- Stiffens a robot's removable side cover from inside, and carries and holds its lower part on the frame.
- Datum: the cover's outer face at floor level; depth inward, z up.
- Cover: 1.52 mm steel, to which the rib is welded. Its wall runs from z 54 up to a ledge whose underside is at z 171.5. The ledge reaches 85 mm inward, and the bend between them has a 1.5 mm inside radius.
- Frame: an upright steel edge, 4.76 mm thick, from depth 1.5 to 6.3, with its top at z 70.
- The cover is lifted off by hand, by no more than 8 mm, then pulled outward. Screws hold its upper edge.
- Load: trolley knocks and snags, 200 N a rib in any direction.
- 2,400 a year.

With this many pieces, the rib should be one flat cut with no bend. It is 3.04 mm DC01, welded upright into the corner between the cover's wall and ledge.

At the top it supports the ledge to a depth of 48 mm, and a 4 mm bevel clears the cover's bend. Downward it tapers, as the bending dies away there. Its foot stands on the frame's edge at z 70 and passes the cover's weight and any downward knock straight into it.

Behind that edge a hook reaches 6 mm further down, with 0.6 mm of play, and stops the cover being pulled outward. The hook's tip is sloped, so it finds the edge when the cover is lowered blind. Lifting the cover 7 mm frees it, within the 8 mm allowed, so the lower edge needs no screws.

The model, in CadQuery:

```python
"""Skirt rib. Stiffens the side cover's ledge, stands on the frame's edge and hooks behind it.

It is drawn lying flat: x is the depth behind the cover's outer face, y the height above the floor, z the rib's thickness.
"""

import cadquery as cq

SKIRT_T = 1.52
BRACKET_T = 3.04
FRAME_T = 4.76
LEDGE_Z = 173
PAN_TOP = 70
SKIRT_RIB_DEPTH = 48
HOOK_H = 6
HOOK_PLAY = 0.6


top, back = LEDGE_Z - SKIRT_T, SKIRT_T + FRAME_T + HOOK_PLAY
rib = (
    cq.Workplane("XY")
    .polyline([
        (SKIRT_T, PAN_TOP),
        (back, PAN_TOP),
        (back, PAN_TOP - HOOK_H / 2),
        (back + 2, PAN_TOP - HOOK_H),
        (back + 10, PAN_TOP - HOOK_H),
        (SKIRT_RIB_DEPTH, top - 10),
        (SKIRT_RIB_DEPTH, top),
        (SKIRT_T + 4, top),
        (SKIRT_T, top - 4),
    ])
    .close()
    .extrude(BRACKET_T)
    .edges(cq.selectors.NearestToPointSelector((back + 10, PAN_TOP - HOOK_H, BRACKET_T / 2)))
    .fillet(2)
    .edges(cq.selectors.NearestToPointSelector((SKIRT_RIB_DEPTH, top - 10, BRACKET_T / 2)))
    .fillet(5)
)

result = rib
```
